Back half of the bearing ring in a toy robot's hand-posed shoulder. All x values run outward along the shoulder axis from the robot's middle plane.
- Torso: a wall at x 44.9 to 47.3 with a 20.2 mm square hole, a room 26.2 mm square behind it from x 42.7, and a round seat 61.1 mm across from x 47.5. The ring must neither turn nor pull out.
- Shoulder axle: 13 mm across, with shoulders at x 49.75 and 63.25 and a 28 mm notched wheel at x 51 to 56.5.
- Two spring leaves, 20 x 7 x 1 mm, lie fore and aft above and below the wheel, centred on x 53.75, faces 14.3 mm from the axis. Each is pushed outward with up to 9 N.
- Front half: cored posts, 5.2 mm across, at x 53.6, 23 mm above and below the axis.
- The arm's armour starts at x 66.
- Ribbed look; 120,000 a year, one pattern for both shoulders.

The ring is bearing, spring housing and visible trim together, moulded in ABS with 1.8 mm walls.

- A 20 mm square neck and a 26 mm square flange are caught by the torso's wall, so the ring can't turn or leave.
- Its two end walls are half bearings with a 13.3 mm bore. They stand just outside the axle's shoulders, with 0.35 mm of play at each, and so hold the arm in.
- Blocks inside support each leaf from 8.8 mm behind the axis. With the same in the front half, the leaf spans 17.6 mm and can bend in the middle. Its slot has 0.1 mm of play.
- Two tubes fit over the front half's posts and take screws from behind.
- The outside tapers from 60.8 to 56.6 mm and has grooves, 36 to the full ring. None lies on the parting line. But this half leaves its mould backward, and with plain V flanks the three grooves nearest the parting line, above and below, would be undercut by up to 0.18 mm and scraped. So the rear flank of these six runs straight back from the groove's bottom, with at least 1° of draft. This makes the two grooves next to the parting line 2.6 mm wide, where a plain one has 0.8 mm. The front half's designer is asked for the same six flanks, running straight forward, so that the halves match.

The ring ends at x 65.4, clear of the armour. It is the same above and below its middle, so turned round it serves the other shoulder.

CAD program (FreeCAD, mm):

```python
"""Shoulder ring back."""

import math
import FreeCAD as App
import Part
from FreeCAD import Vector

X, Y, Z = Vector(1, 0, 0), Vector(0, 1, 0), Vector(0, 0, 1)
WALL = 1.8
DRAFT, RIB_DRAFT = 1.0, 0.6
RUN = 0.15
SEAT = 0.1
SCREW = dict(post=5.2, clear=2.9, well=5.5, tube=8, floor=2)
SPIGOT = 1.2
RING = [(30.4, 47.6), (30.2, 53), (28.3, 65.4)]
LEAF = 20
LEAF_WIDTH = 7
LEAF_THICK = 1
LEAF_REST = 1.2
RIDGE = 0.9
NOTCH = 0.5
PRELOAD = 0.1
RING_STUB = dict(neck=(10, 10), flange=(13, 13), levels=(48.4, 44.6, 42.8))
RING_SCREWS, RING_RIBS = [(53.6, 0, s * 23) for s in (1, -1)], 36
SHOULDER_WHEEL = 14
SHOULDER_JOURNAL = 13
SHOULDER_WHEEL_X = (51, 56.5)


def tan(degrees):
    return math.tan(math.radians(degrees))


def prism(points, way):
    """An outline extruded along a vector."""
    return Part.Face(Part.makePolygon(points + points[:1])).extrude(way)


def block(x0, x1, half, deep):
    """The back half of a block whose faces along the pull, y, lean in from the parting plane by the draft."""
    lean = tan(DRAFT) * deep
    return Part.makeWedge(x0, 0, -half, -half + lean, x0 + lean, x1, deep, half, half - lean, x1 - lean)


def rod(diameter, at, start, end, draft=0):
    """A round pin from start to end along y through at, narrowing toward end by the draft."""
    base = Vector(*at) + Y * start
    if not draft:
        return Part.makeCylinder(diameter / 2, end - start, base, Y)
    return Part.makeCone(diameter / 2, diameter / 2 - tan(draft) * (end - start), end - start, base, Y)


def rib(x0, x1, z0, z1, start):
    """A rib that stands on the half shell's wall and narrows toward start, where it has this outline."""
    end = 70
    sections = []
    for y, grow in ((start, 0), (end, tan(RIB_DRAFT) * (end - start))):
        a, b, c, d = x0 - grow, x1 + grow, z0 - grow, z1 + grow
        sections.append(Part.makePolygon([Vector(a, y, c), Vector(b, y, c), Vector(b, y, d), Vector(a, y, d), Vector(a, y, c)]))
    return Part.makeLoft(sections, True, True)


def web(spot):
    """A web that ties a screw's boss to the wall beside it."""
    width = SCREW["tube"] - 0.4
    return rib(spot[0] - 7, spot[0], spot[2] - width / 2, spot[2] + width / 2, spot[1] + 0.3)


def stub(neck, flange, levels):
    """A square neck and its flange, which two half shells trap."""
    return block((levels[1] + levels[2]) / 2, levels[0], *neck).fuse(block(levels[2], levels[1], *flange))


def leaf_level(wheel):
    """How far from a detent wheel's axis the leaf's face lies."""
    return wheel - NOTCH + RIDGE - PRELOAD


def ring_skin(grow=0):
    """The ring's turned form, its surface moved outward by grow; its flat ends lean by the draft."""
    (r0, x0), (r1, x1), (r2, x2) = RING
    front, rear = (r1 - r0) / (x1 - x0), (r2 - r1) / (x2 - x1)
    front_r, rear_r = (r1 + grow * math.hypot(1, slope) for slope in (front, rear))
    bend = (rear_r - front_r) / (front - rear)
    profile = [
        Vector(x0 - 1, 0, 0),
        Vector(x0 - 1, -(front_r + front * (x0 - 1 - x1)), 0),
        Vector(x1 + bend, -(front_r + front * bend), 0),
        Vector(x2 + 1, -(rear_r + rear * (x2 + 1 - x1)), 0),
        Vector(x2 + 1, 0, 0),
    ]
    body = Part.Face(Part.makePolygon(profile + profile[:1])).revolve(Vector(0, 0, 0), X, 360)
    a, b, lean = x0 - grow, x2 + grow, tan(RIB_DRAFT) * 60
    ends = prism([Vector(x, y, -60) for x, y in (
        (a, 0), (a + lean, -60), (b - lean, -60), (b, 0), (b - lean, 60), (a + lean, 60))], Z * 120)
    return body.common(ends)


SHOULDER_LEAF = (sum(SHOULDER_WHEEL_X) / 2, leaf_level(SHOULDER_WHEEL))


def ring_ways():
    way = Part.makeCylinder(SHOULDER_JOURNAL / 2 + RUN, 30, Vector(40, 0, 0), X)
    way.rotate(Vector(0, 0, 0), X, 90)  # keeps the seam off the parting plane
    return way


x, z = SHOULDER_LEAF
start, end = RING[1], RING[2]


# A flank's reach to its side: near the parting line the rear flank runs straight back, to leave the mould. The ring's taper takes up to 0.3 degrees of its draft.
def flank(angle):
    return max(1.3, 0.72 / tan(angle - DRAFT - 0.3))


def groove(angle):
    return prism([Vector(-0.22, 0, -5), Vector(0.5, -flank(180 - angle), -5), Vector(0.5, flank(angle), -5)], Z * 19)


taper = math.degrees(math.atan2(start[0] - end[0], end[1] - start[1]))
groove_at = App.Placement(Vector(start[1], 0, -start[0]), App.Rotation(Y, 90 - taper))
grooves = []
for k in range(RING_RIBS // 2):
    angle = 360 * (k + 0.5) / RING_RIBS
    turn = App.Placement(Vector(0, 0, 0), App.Rotation(X, angle))
    grooves.append(groove(angle).transformed((turn * groove_at).toMatrix()))

sockets = []
for s in (1, -1):
    z0, z1 = sorted((s * (z - 1.2), s * (z + LEAF_THICK + 1.2)))
    sockets.append(rib(RING[0][1], end[1], z0, z1, LEAF / 2 - LEAF_REST))

# The half shell: raised trim and sunk marks outside, ribs inside, ways through it
room = ring_skin(-WALL).cut(sockets + [web(at) for at in RING_SCREWS])
ring = ring_skin().fuse(stub(**RING_STUB)).removeSplitter()
ring = ring.cut(grooves)
ring = ring.cut(room)
ring = ring.cut(Part.makeBox(200, 100, 200, Vector(-50, -100, -100)))
ring = ring.cut(ring_ways()).removeSplitter()

# tubes that take the heads, each with a socket for its post
tube_skin = ring_skin(-WALL / 2)
tubes = [rod(SCREW["tube"], spot, -SPIGOT, 70, -RIB_DRAFT).common(tube_skin) for spot in RING_SCREWS]
ring = ring.fuse(tubes).removeSplitter()
for spot in RING_SCREWS:
    ring = ring.cut(rod(SCREW["well"], spot, SCREW["floor"], 60, -RIB_DRAFT))
    ring = ring.cut(rod(SCREW["clear"], spot, -3, 3))
    ring = ring.cut(rod(SCREW["post"] + 2 * SEAT, spot, -3, 0))

for s in (1, -1):
    z0 = min(s * (z - SEAT), s * (z + LEAF_THICK))
    ring = ring.cut(Part.makeBox(LEAF_WIDTH + 2 * SEAT, LEAF + 2 * SEAT, LEAF_THICK + SEAT,
                                 Vector(x - LEAF_WIDTH / 2 - SEAT, -LEAF / 2 - SEAT, z0)))

result = ring.removeSplitter()
Part.show(result)
```
